Please design the bed of a ball screw axis that carries a cantilever arm. Datums: motor end, centreline, rail seats.

- Two guide rails, 15 wide and 500 long, lie at ±33.5 mm and start 10 mm from the motor end. They have M4 screws every 60 mm, the first at 20 mm along the bed.
- Two risers stand 24 mm below the seats, at 73 and 465 mm along. Each has M6 studs at ±33.5 and a 4 mm dowel on the centreline. A shelf takes M6 screws at 173 mm.
- End plates, 515 mm apart, need M4 threads at ±55.5, 2 and 30 mm above the seats, and 4 mm dowels 5.5 mm below them.
- The moving blocks reach ±50.5 mm. The carriage passes 41.5 mm above the seats.

The arm twists the bed with about 105 N m. We make 12 a year, for indoor use.

Twist rules this bed, so the 24 mm between risers and rails becomes a closed box. An extrusion in 6063-T6 gives closed cells that milling cannot. The die is a real cost for 12 a year, but solid metal would add about 1.7 kg.

There are four cells between skins at least 3.5 mm thick. A 12 mm rib stands under each rail and takes its M4 screws from above and the M6 threads from below. The M6 places miss the rail screws along the bed, because the two drillings together are deeper than the rib. An 8 mm middle rib takes the dowels, one in a hole and one in a slot, so the risers' spacing need not be exact.

Side walls 8.5 mm thick hold the end plates' screws. They start 1 mm outside the blocks and stop 1.5 mm under the carriage. Rail seats and ends are milled; a 2 mm shoulder lines up each rail.

CAD program (CadQuery, mm):

```python
"""Wide base. x runs across from the centreline, y up, and z along from the motor end; the rail seats lie at y = 12 and the underside at y = -12."""

import math
import cadquery as cq

BOTH = (-1, 1)
PITCH = {4: 0.7, 6: 1}  # ISO metric coarse
DOWEL, DOWEL_IN, DOWEL_ROOM = 4, 6, 6.5  # ISO 2338 4 x 12: how deep it is pressed, and the hole that slips over it
DOWEL_SLOT_PLAY, DOWEL_SLOT_TRAVEL = 0.03, 2  # across the slot and along it
PLATE_5 = 4.76

AXIS_W, WALL_H, WALL_T = 90, 52, 8.5
GROOVE_YS, GROOVE_W, GROOVE_DEEP = (23, 33), 4, 3
CELL_SKIN, MIDDLE_RIB, RAIL_RIB = 3.5, 8, 12  # the WIDE bed has four cells
BUFFER_L = 25
RAIL_W, RAIL_START, RAIL_SHOULDER = 15, 10, 2  # the blocks stay on their rails with the buffers squeezed
FLANGE_T = 10
NUT_ROOM = FLANGE_T + PLATE_5
PORT_X = 40.5
PORT_YS = (14, 42)
END_DOWEL_Y = 6.5

# Two profile rails of size 15
RAIL_X = 33.5  # a rail's middle
FLOOR = 12  # its seat
RAIL_PITCH = 60
RAIL_SHORT = 15  # a rail is so much shorter than its base
RAIL_THREAD = 4

STROKE = 300
OVERRUN = 5  # from each end of the stroke to the buffer
CARRIAGE = 140
MOUNT_ZS = (73, 173, 465)
DOWEL_ZS = (73, 465)  # under the base
BED = 12  # how far the hollow bed that takes the twist reaches below y = 0
WIDER = 15  # on each side

LENGTH = math.ceil(BUFFER_L + STROKE + 2 * OVERRUN + CARRIAGE + NUT_ROOM + BUFFER_L)
RAIL = LENGTH - RAIL_SHORT


def across(x, *ys):
    """Places on both sides, which move out with the width."""
    return [(s * (x + WIDER), y) for s in BOTH for y in ys]


def symmetric(*right):
    return [*right, *((-x, y) for x, y in reversed(right))]


def blind_hole(d, depth, drill, drilled):
    """A hole along +z from the origin, with the drill's deeper bore and its point."""
    return (
        cq.Workplane("XZ")
        .polyline([
            (0, 0), (d / 2, 0), (d / 2, depth), (drill / 2, depth),
            (drill / 2, drilled), (0, drilled + 0.3 * drill),
        ])
        .close()
        .revolve(360, (0, 0), (0, 1))
        .val()
    )


def tapped(d, depth):
    pitch = PITCH[d]
    return blind_hole(d, depth, round(d - pitch + 0.001, 1), round(depth + 3 * pitch, 1))


def reamed(d, depth):
    return blind_hole(d, depth, d - 0.2, depth + 1.5)


def holes(plane, points, hole):
    return plane.pushPoints(points).eachpoint(lambda loc: hole.moved(loc), True)


half = AXIS_W / 2 + WIDER
inside = half - WALL_T
shoulder = RAIL_X - RAIL_W / 2

base = (
    cq.Workplane("XY")
    .polyline(symmetric(
        (half, -BED), (half, WALL_H - 2), (half - 2, WALL_H), (inside, WALL_H),
        (inside, FLOOR), (shoulder, FLOOR), (shoulder, FLOOR + RAIL_SHOULDER),
    ))
    .close()
    .extrude(LENGTH)
)

grooves = (
    cq.Workplane("XY")
    .pushPoints(across(AXIS_W / 2, *GROOVE_YS))
    .rect(2 * GROOVE_DEEP, GROOVE_W)
    .extrude(LENGTH)
)
base = base.cut(grooves)

for near, far in ((MIDDLE_RIB / 2, RAIL_X - RAIL_RIB / 2), (RAIL_X + RAIL_RIB / 2, inside)):
    cells = (
        cq.Workplane("XY")
        .pushPoints([(s * (near + far) / 2, (FLOOR - BED) / 2) for s in BOTH])
        .rect(far - near, FLOOR + BED - 2 * CELL_SKIN)
        .extrude(LENGTH)
        .edges("|Z")
        .fillet(2)
    )
    base = base.cut(cells)

# WIDE's screws end blind in its ribs, and it slips over its risers' dowels
count = int((RAIL - 12) // RAIL_PITCH) + 1
first = (RAIL - (count - 1) * RAIL_PITCH) / 2
rail_points = [(s * RAIL_X, RAIL_START + first + k * RAIL_PITCH) for s in BOTH for k in range(count)]
seats = cq.Workplane("XZ", origin=(0, FLOOR, 0))
base = base.cut(holes(seats, rail_points, tapped(RAIL_THREAD, 12)))

underside = cq.Workplane("ZX", origin=(0, -BED, 0))  # its points are z, x
mount_points = [(z, s * RAIL_X) for z in MOUNT_ZS for s in BOTH]
base = base.cut(holes(underside, mount_points, tapped(6, 12)))

hole_z, slot_z = DOWEL_ZS
slot_w = DOWEL + DOWEL_SLOT_PLAY
dowel_slot = (
    cq.Workplane("ZX", origin=(0, -BED, slot_z))
    .slot2D(DOWEL_SLOT_TRAVEL + slot_w, slot_w)
    .extrude(DOWEL_ROOM)
)
base = base.cut(holes(underside, [(hole_z, 0)], reamed(DOWEL, DOWEL_ROOM))).cut(dowel_slot)

for end in (cq.Workplane("XY"), cq.Workplane("back", origin=(0, 0, LENGTH))):
    base = base.cut(holes(end, across(PORT_X, *PORT_YS), tapped(4, 12)))
    base = base.cut(holes(end, across(PORT_X, END_DOWEL_Y), reamed(DOWEL, DOWEL_IN)))

result = base
```
